- Middle section of a steering servo's case, with motor and potentiometer on one side of a deck and gears on the other.
- Datum: middle of the case, servo's base at height 0; millimetres.
- Covers close it at 3.2 and 22.7. Outline 41 × 21. Four 2 mm screws pass at ±18.2, ±8.2.
- Motor: 17 diameter, axis at −10.25, face at 21.2, with a 5 mm boss and a 2 mm hole 5.5 off its axis; 5.3 mN·m.
- Pin bushes, 3 diameter: flange seats at 29 (axis −10.25) and 23.55 (axis −1.25).
- A 15.4 mm wheel about −1.25, at 24.1 to 25.3, meets the motor's pinion.
- A gear with a 7.8 bore turns about −10.25, from 25.8 up.
- Shaft bearing at 10: bore 5, underside 26.3, 155 N sideways. The potentiometer's 2.5 mm shaft passes through it.
- Potentiometer about 10: body 8.5 wide, from 15.4 to 21, with a 4 mm collar 3 high and a 1.5 mm peg at 14.4, 2.8. Two 2 × 6 screws at ±6.6 hold its 1.2 mm ears.
- Circuit board: upper face at 4.4.
- The lead's boot leaves through the end wall on the shaft's side: opening 5.6 wide, from 1.6 to 4.2, shared with the lower cover.
- The mould holds seats within a 0.12 zone.
- Outdoors, grit. 30,000 a year.

Every gear axis starts from this part, so all its seats belong in one moulding. PBT-GF30 takes up little water and keeps them in place.

The outer pin stands right over the motor pinion. A tower of 7.2 mm carries its bush, with 0.3 mm of room inside the turning gear. A window through deck and tower lets the first wheel reach the pinion.

The shaft bearing slides on a 4.98 mm spigot, bored for the potentiometer's shaft. At its root, 155 N × 1.5 mm / 10.7 mm³ = 22 MPa. Ribs brace the pedestal below.

Under the deck a curved wall cradles the can with 0.05 mm of play, and a peg in its face hole takes the motor's torque. Two 1.5 mm dowels beside the last mesh locate the top cover, so its seats are set from here.

The side walls are 1.2 mm with 0.5° of draft. The long screw holes narrow toward the middle, where two mould pins meet.

The model, in CadQuery:

```python
"""Middle case."""

import math
import cadquery as cq

CASE_L, CASE_W, CASE_R = 41, 21, 1
WALL, DRAFT, ROOT_R = 1.2, 0.5, 0.4  # ROOT_R rounds the inside corners
COVER_TOP = 3.2  # lower seam
DECK_UNDER, DECK_TOP = 21.2, 22.7  # the deck's top is the upper seam
SEAM_INSET = (DECK_TOP - COVER_TOP) * math.tan(math.radians(DRAFT))
SEAM_L, SEAM_W = CASE_L - 2 * SEAM_INSET, CASE_W - 2 * SEAM_INSET
TOP_WALL = 1  # at the seam
LIP = 0.8
LIP_H = 0.8
TOP_LIP_PLAY = 0.15  # the top case is located by its dowels alone
DOWEL_X, DOWEL_Y, DOWEL_D, DOWEL_H = 3.2, 8.5, 1.5, 1.2  # moulded on the deck, beside the last mesh
DOWEL_BOSS_D = 3.3
SCREW_X = 18.2
SCREW_Y = 8.2
POST_R = 2
SCREW_WAIST = 2.2
SCREW_PILOT = 1.7
OUTPUT_X = 10
STAGE_1 = (0.3, 10, 50, 0.03)  # the finest hob is module 0.3
STAGE_4 = (0.5, 11, 34, 0.02)
CENTRE_X = OUTPUT_X - STAGE_4[0] * (STAGE_4[1] + STAGE_4[2]) / 2
MOTOR_X = CENTRE_X - STAGE_1[0] * (STAGE_1[1] + STAGE_1[2]) / 2  # the outer pin stands over the motor
BUSH_D = 3
BUSH_L = 1.5
BUSH_BOSS_D = 4.8
LOWER_BUSH_SEAT = 23.55
TOWER_D, TOWER_SHOULDER, TOWER_TOP, OUTER_PIN_Z, PIN_CLEAR = 7.2, 26.8, 29, 26.35, 1.7
WINDOW_X, WINDOW_TOP, WINDOW_D, SHUT_OFF = 1, 25.65, 7.8, 3  # the first wheel reaches into the tower
LOWER_BEARING = (5, 9, 3)
LOWER_BEARING_Z = 26.3
SPIGOT_D = LOWER_BEARING[0] - 0.02
PEDESTAL_D, SPIGOT_L, PEDESTAL_BORE = 6.2, 2.9, 2.8
RIB_T, DECK_RIB_H = 1.2, 3.1
MOTOR_D = 17
MOTOR_L = 16
MOTOR_BOSS_D = 5
MOTOR_REAR_H = 0.8
CRADLE_PLAY, CRADLE_T, CRADLE_Z, CRADLE_ANGLE = 0.05, 1, 12, 50
MOTOR_PEG_X, MOTOR_PEG_D, MOTOR_PEG_H, PEG_PLAY = -5.5, 2, 1, 0.06  # a peg in the can's one face hole sets its tabs and takes its torque
POT_W = 8.5
POT_H = 5.6
POT_COLLAR_D = 4
POT_COLLAR_H = 3
POT_PEG_AT = (4.4, 2.8)
POT_PEG_D = 1.5
POT_EAR_T = 1.2
POT_SCREW_Y = 6.6
POT_SCREW_L = 6
POT_BLOCK_W = 4.4
POT_GAP = 0.2  # the body hangs clear of deck and blocks, so that the screws clamp its ears alone
POT_BLOCK_H = POT_GAP + POT_H - POT_EAR_T
BOARD_TOP = DECK_UNDER - MOTOR_L - MOTOR_REAR_H
BOARD_RIB_X = 4
BOARD_RIB_Y = 7.5
LEAD_Z = 2.9
BOOT_OPENING = (5.6, 2.6)
CORNERS = [(sx * SCREW_X, sy * SCREW_Y) for sx in (1, -1) for sy in (1, -1)]


def level(z, x=0, y=0):
    """The plane across the shaft at height z."""
    return cq.Workplane("XY", origin=(x, y, z))


def lean(height, angle=DRAFT):
    """How far a drafted wall leans over its height."""
    return height * math.tan(math.radians(angle))


def rounded(length, width, radius):
    return cq.Sketch().rect(length, width).vertices().fillet(radius)


def case_room(length, width, z, height, post=POST_R):
    """The inside of a case part, round its four screw posts."""
    posts = (
        level(z)
        .rarray(2 * (SCREW_X + post), 2 * (SCREW_Y + post), 2, 2)
        .placeSketch(rounded(4 * post, 4 * post, POST_R))
        .extrude(height, taper=-DRAFT)
    )
    room = level(z).rect(length, width).extrude(height, taper=DRAFT).cut(posts)
    return room.faces(">Z").edges().fillet(ROOT_R)


def peg(diameter, z, height, x=0, y=0):
    """A locating peg with its lead-in; a negative height hangs down."""
    pin = level(z, x, y).circle(diameter / 2).extrude(height)
    return pin.faces(">Z" if height > 0 else "<Z").edges().chamfer(0.3)


def boot_notch():
    """The opening for the boot."""
    width, height = BOOT_OPENING
    floor = LEAD_Z + height / 2
    mouth = width / 2 + lean(floor - COVER_TOP + 1, SHUT_OFF)
    corners = [(-width / 2, floor), (width / 2, floor), (mouth, COVER_TOP - 1), (-mouth, COVER_TOP - 1)]
    return (
        cq.Workplane("YZ", origin=(CASE_L / 2 - WALL - 0.2, 0, 0))
        .polyline(corners)
        .close()
        .extrude(2 * WALL)
    )


def tower_room():
    """The seat of the motor's boss, and the window through deck and tower in which the first wheel meets the motor pinion."""
    height = WINDOW_TOP - DECK_UNDER
    side = WINDOW_X - lean(height, SHUT_OFF)
    window = (
        level(DECK_UNDER, MOTOR_X)
        .circle(WINDOW_D / 2)
        .extrude(height, taper=SHUT_OFF)
        .intersect(
            level(DECK_UNDER, MOTOR_X + side + WINDOW_D / 2)
            .rect(WINDOW_D, 2 * WINDOW_D)
            .extrude(height, taper=SHUT_OFF)
        )
    )
    seat = level(DECK_UNDER, MOTOR_X).circle((MOTOR_BOSS_D + CRADLE_PLAY) / 2).extrude(height, taper=DRAFT)
    return seat.union(window)


def cradle():
    """The curved wall and three ribs that hold the motor's can."""
    inner, reach = MOTOR_D / 2 + CRADLE_PLAY, CASE_W / 2 - WALL / 2
    knee = (inner + CRADLE_T / 2) * math.cos(math.radians(CRADLE_ANGLE))
    height = CRADLE_Z - DECK_UNDER
    wall = (
        level(DECK_UNDER, MOTOR_X)
        .circle(inner + CRADLE_T)
        .extrude(height, taper=DRAFT)
        .intersect(
            level(DECK_UNDER, MOTOR_X + knee).box(MOTOR_D, 2 * MOTOR_D, 2 * MOTOR_D, centered=(False, True, True))
        )
    )
    cross_ribs = (
        level(DECK_UNDER, MOTOR_X)
        .pushPoints([(0, 0), (knee, 0)])
        .rect(CRADLE_T, 2 * reach)
        .extrude(height, taper=DRAFT)
    )
    end_l = CASE_L / 2 - WALL / 2 + MOTOR_X
    end_rib = level(DECK_UNDER, MOTOR_X - end_l / 2).rect(end_l, CRADLE_T).extrude(height, taper=DRAFT)
    can = level(DECK_UNDER, MOTOR_X).circle(inner).extrude(height, taper=-DRAFT)
    return wall.union(cross_ribs).union(end_rib).cut(can)


reach = CASE_W / 2 - WALL / 2
case = (
    level(COVER_TOP)
    .placeSketch(rounded(CASE_L, CASE_W, CASE_R))
    .extrude(DECK_TOP - COVER_TOP, taper=DRAFT)
    .cut(case_room(CASE_L - 2 * WALL, CASE_W - 2 * WALL, COVER_TOP, DECK_UNDER - COVER_TOP))
    .cut(boot_notch())
)

# Under the deck: cradle and peg for the motor, blocks and peg hole for the potentiometer, ribs for the board
block_w, rib_w = reach - POT_W / 2 - POT_GAP, reach - BOARD_RIB_Y
blocks = (
    level(DECK_UNDER, OUTPUT_X)
    .rarray(1, 2 * reach - block_w, 1, 2)
    .rect(POT_BLOCK_W, block_w)
    .extrude(-POT_BLOCK_H, taper=DRAFT)
)
pot_screws = (
    level(DECK_UNDER - POT_BLOCK_H, OUTPUT_X)
    .rarray(1, 2 * POT_SCREW_Y, 1, 2)
    .circle(SCREW_PILOT / 2)
    .extrude(POT_SCREW_L - POT_EAR_T + 0.5)
)
board_ribs = (
    level(DECK_UNDER, BOARD_RIB_X)
    .rarray(1, 2 * reach - rib_w, 1, 2)
    .rect(WALL, rib_w)
    .extrude(BOARD_TOP - DECK_UNDER, taper=DRAFT)
)
pot_peg_hole = (
    level(DECK_UNDER, OUTPUT_X + POT_PEG_AT[0], POT_PEG_AT[1])
    .circle((POT_PEG_D + PEG_PLAY) / 2)
    .extrude(DECK_TOP - DECK_UNDER)
)
case = (
    case.union(cradle())
    .union(peg(MOTOR_PEG_D - PEG_PLAY, DECK_UNDER, -MOTOR_PEG_H, MOTOR_X + MOTOR_PEG_X))
    .cut(pot_peg_hole)
    .union(blocks)
    .cut(pot_screws)
    .union(board_ribs)
)

# Lips behind the upper seam, and the dowels that set the top case's seats over the deck's
lip_l, lip_w = SEAM_L - 2 * (TOP_WALL + TOP_LIP_PLAY), SEAM_W - 2 * (TOP_WALL + TOP_LIP_PLAY)
long_lips = (
    level(DECK_TOP)
    .rarray(1, lip_w - LIP, 1, 2)
    .rect(2 * (SCREW_X - POST_R) - 1, LIP)
    .extrude(LIP_H)
    .cut(level(DECK_TOP, DOWEL_X).box(DOWEL_BOSS_D + 1, CASE_W, 4 * LIP_H))
)
end_lips = (
    level(DECK_TOP)
    .rarray(lip_l - LIP, 1, 2, 1)
    .rect(LIP, 2 * (SCREW_Y - POST_R) - 1)
    .extrude(LIP_H)
)
for lips in (long_lips, end_lips):
    case = case.union(lips.faces(">Z").edges().chamfer(0.2))
for side in (1, -1):
    case = case.union(peg(DOWEL_D, DECK_TOP, DOWEL_H, DOWEL_X, side * DOWEL_Y))

# Tower of the outer pin and its bush, open toward the first wheel
case = (
    case.union(level(DECK_TOP, MOTOR_X).circle(TOWER_D / 2).extrude(TOWER_SHOULDER - DECK_TOP, taper=DRAFT))
    .union(level(TOWER_SHOULDER, MOTOR_X).circle(BUSH_BOSS_D / 2).extrude(TOWER_TOP - TOWER_SHOULDER, taper=DRAFT))
    .cut(tower_room())
    .cut(level(OUTER_PIN_Z, MOTOR_X).circle(PIN_CLEAR / 2).extrude(TOWER_TOP - OUTER_PIN_Z))
    .cut(level(TOWER_TOP, MOTOR_X).circle(BUSH_D / 2).extrude(-BUSH_L))
)

# Seat of the centre pin's bush
case = (
    case.union(level(DECK_TOP, CENTRE_X).circle(BUSH_BOSS_D / 2).extrude(LOWER_BUSH_SEAT - DECK_TOP))
    .cut(level(LOWER_BUSH_SEAT, CENTRE_X).circle(BUSH_D / 2).extrude(-BUSH_L))
)

# Ribbed pedestal of the lower bearing, bored for the potentiometer
end_rib_l = lip_l / 2 - LIP - 1 - OUTPUT_X
cross_rib = level(DECK_TOP, OUTPUT_X).rect(RIB_T, lip_w - 2 * LIP - 2).extrude(DECK_RIB_H, taper=DRAFT)
end_rib = level(DECK_TOP, OUTPUT_X + end_rib_l / 2).rect(end_rib_l, RIB_T).extrude(DECK_RIB_H, taper=DRAFT)
spigot, top = SPIGOT_D / 2, LOWER_BEARING_Z + SPIGOT_L
pedestal = [(0, DECK_TOP), (PEDESTAL_D / 2, DECK_TOP), (PEDESTAL_D / 2 - 0.1, LOWER_BEARING_Z), (spigot, LOWER_BEARING_Z),
            (spigot, top - 0.3), (spigot - 0.2, top), (0, top)]
collar, step = (POT_COLLAR_D + PEG_PLAY) / 2, DECK_UNDER + POT_COLLAR_H
bore = [(0, DECK_UNDER), (collar + 0.3, DECK_UNDER), (collar, DECK_UNDER + 0.3), (collar, step),
        (PEDESTAL_BORE / 2 + 0.1, step + 0.6), (PEDESTAL_BORE / 2, top), (0, top)]


def turned(points):
    """A round piece on the output's axis, from (radius, z) corners."""
    return (
        cq.Workplane("XZ", origin=(OUTPUT_X, 0, 0))
        .polyline(points)
        .close()
        .revolve(360, (0, 0, 0), (0, 1, 0))
    )


case = case.union(cross_rib.union(end_rib)).union(turned(pedestal)).cut(turned(bore))

# The screws' holes narrow toward the middle, where two pins of the mould meet
half = (DECK_TOP - COVER_TOP) / 2
for height in (half, -half):
    case = case.cut(
        level(COVER_TOP + half).pushPoints(CORNERS).circle(SCREW_WAIST / 2).extrude(height, taper=-DRAFT)
    )

result = case
```
